A 16 mm wide toothed belt turns back at the end of a machine's axis over a smooth wheel. The wheel runs on a fixed axle.

- Bearings: two 6802 (15 x 24 x 5 mm), set on the axle with their outer faces 20 mm apart.
- Beyond one bearing, after 2 mm, the axle has a 22 mm head. Beyond the other, after 4 mm, stands a fixed plate. The wheel must touch neither.
- The running surface is 27.4 mm in diameter, to match the driving pulley, so that both strands run close to parallel.
- Belt pull on the wheel: up to 900 N. Belt speed: 350 mm/s.
- The belt must not wander off. It is put on while the wheel is loose.
- The wheel should add little inertia. Make 360 a year.

The running diameter and the 24 mm bearings leave only 1.7 mm of wall over the seats, so the bearings must support it from inside. Each takes half of the pull, 450 N.

The roller is turned from drawn 6061 bar and anodised, which gives the teeth a harder surface to run on than bare aluminium. It is 22 mm long: 1 mm beyond each bearing, which leaves 1 mm to the axle's head and 3 mm to the plate.

Each seat is bored from its own end, 6 mm deep, with 0.01 mm of grip. Between them a 21 mm bore leaves a 10 mm long land that sets the bearings at their distance.

Flanges 2 mm thick and 32 mm in diameter keep the belt on. They stand 18 mm apart, which gives it 1 mm on each side.

CAD program (build123d, mm):

```python
"""Idler roller."""

from build123d import *

PULLEY_D = 27.4
PULLEY_Z = (23, 45)
FLANGE_D = 32
IDLER_BEARING = (15, 18, 24, 5)
HOUSING_GRIP = 0.01


def outline(points, plane=Plane.XY):
    """A sketch through points (u, v), or (u, v, corner radius)."""
    corners = [p[:2] for p in points]
    turning = sum(a[0] * b[1] - b[0] * a[1] for a, b in zip(corners, corners[1:] + corners[:1]))
    with BuildSketch(plane) as sketch:
        Polygon(*corners[:: 1 if turning > 0 else -1], align=None)
        for u, v, radius in (p for p in points if len(p) == 3):
            fillet(sketch.vertices().sort_by_distance((u, v, 0))[0], radius)
    return sketch.sketch


def turned(profile):
    """Revolves a profile of (diameter, z) about the z axis."""
    revolve(outline([(p[0] / 2, *p[1:]) for p in profile], Plane.XZ), Axis.Z)


def bearing_seats(bearing, z0, z1, deep):
    """The bore of a housing from z0 up to z1: a chamfered seat at each end, with a shoulder for the outer ring between."""
    d, shoulder = bearing[2] - HOUSING_GRIP, bearing[2] - 3
    return [(d + 0.6, z0), (d, z0 + 0.3), (d, z0 + deep), (shoulder, z0 + deep), (shoulder, z1 - deep), (d, z1 - deep), (d, z1 - 0.3), (d + 0.6, z1)]


ROLLER_RIM = 2

low, high = PULLEY_Z
with BuildPart() as part:
    turned([(FLANGE_D, high), (FLANGE_D, high - ROLLER_RIM), (PULLEY_D, high - ROLLER_RIM), (PULLEY_D, low + ROLLER_RIM), (FLANGE_D, low + ROLLER_RIM), (FLANGE_D, low)]
           + bearing_seats(IDLER_BEARING, low, high, IDLER_BEARING[3] + 1))

result = part.part
```
